Design the lid of a wastegate actuator's pressure room; 20,000 a year. It holds boost of up to 2.5 bar, about 400 N, over a rubber diaphragm. Heights are from the top of the diaphragm's rim, on which the lid presses.

- Can: the lid's edge lies in a 53 mm pocket, and the can's lip is then folded over it, inward to 49 mm. The fold is made for a 1 mm edge.
- Diaphragm: its crown's top is 14.6 mm up with the gate shut, and boost moves it down. Before the rod is connected, the spring pushes it up with some 130 N; it must be caught within 3 mm.
- Hose barb: steel, with a tail 5 mm across and 2 mm long, to be fixed gas-tight in the side, pointing straight out, 11.5 mm up.

Engine bay, road spray, up to 200 C.

This is a drawn sheet part: 1 mm DC01 steel, which fits the can's fold as it is. The flange is just under 53 mm across, so the pocket centres it. The wall above it is 46 mm outside and clears the folded lip by 1.5 mm all round.

The side wall runs straight well past the barb's height, so the barb has a true seat. Its 5.1 mm hole is pierced after drawing, which would otherwise pull it oval. The barb is brazed in for tightness, and zinc plating comes after that, as brazing would burn it off.

The top is 22 mm up, but its middle is pressed 4 mm down. The underside there is 17 mm up, 2.4 mm above the diaphragm's crown. It catches the piston on the bench, and the step stiffens the flat top against 2.5 bar. The corners at the top have 3 mm radii for the draw.

CAD program (FreeCAD, mm):

```python
"""Cap. The top of the diaphragm's rim, from which the brief measures heights, is at z = 27.55."""

import math

import FreeCAD as App
import Part
from FreeCAD import Vector

SHEET, CAN_R, CRIMP_R, Z_CRIMP, Z_CAP, RECESS_R, RECESS = 1, 23, 27.5, 26, 49.5, 13.5, 4
Z_BARB = 39
SQUEEZED = 1.55


def outline(points):
    """A face in the XZ plane through points (x, z) or (x, z, corner radius)."""
    corners = []
    for before, point, after in zip(points[-1:] + points[:-1], points, points[1:] + points[:1]):
        p = Vector(point[0], 0, point[1])
        if len(point) == 2:
            corners.append((p,))
            continue
        radius = point[2]
        a = (Vector(before[0], 0, before[1]) - p).normalize()
        b = (Vector(after[0], 0, after[1]) - p).normalize()
        half = a.getAngle(b) / 2
        start = p + a * (radius / math.tan(half))
        middle = p + (a + b).normalize() * (radius / math.sin(half) - radius)
        end = p + b * (radius / math.tan(half))
        corners.append((start, middle, end))
    edges = []
    for corner, following in zip(corners, corners[1:] + corners[:1]):
        if len(corner) == 3:
            edges.append(Part.Arc(*corner).toShape())
        edges.append(Part.LineSegment(corner[-1], following[0]).toShape())
    return Part.Face(Part.Wire(edges))


def turned(points):
    """The outline (r, z), revolved about z."""
    return outline(points).revolve(Vector(0, 0, 0), Vector(0, 0, 1), 360)


def shell(points, t):
    """A drawn wall: t thick to the left of the line (r, z, corner radius on that line), revolved about z."""
    ways = [Vector(b[0] - a[0], b[1] - a[1], 0).normalize() for a, b in zip(points, points[1:])]
    other = []
    for p, a, b in zip(points, ways[:1] + ways, ways + ways[-1:]):
        q = Vector(p[0], p[1], 0) + Vector(-a.y - b.y, a.x + b.x, 0) * (t / (1 + a.dot(b)))
        other.append((q.x, q.y, *(r - math.copysign(t, a.cross(b).z) for r in p[2:])))
    return turned(points + other[::-1])


CAP = [(CRIMP_R - SHEET - 0.02, Z_CRIMP + SQUEEZED + SHEET), (CAN_R, Z_CRIMP + SQUEEZED + SHEET, 1), (CAN_R, Z_CAP, 3), (RECESS_R + 0.5, Z_CAP, 3), (RECESS_R - 2.5, Z_CAP - RECESS, 2),
       (4.5, Z_CAP - RECESS, 1.5), (2.8, Z_CAP - RECESS + 1.3, 2.2), (0, Z_CAP - RECESS + 1.3)]
BARB_TAIL = 5

barb_hole = Part.makeCylinder(BARB_TAIL / 2 + 0.05, 4, Vector(0, CAN_R + 1, Z_BARB), Vector(0, -1, 0))

result = shell(CAP, SHEET).cut(barb_hole)
Part.show(result)
```
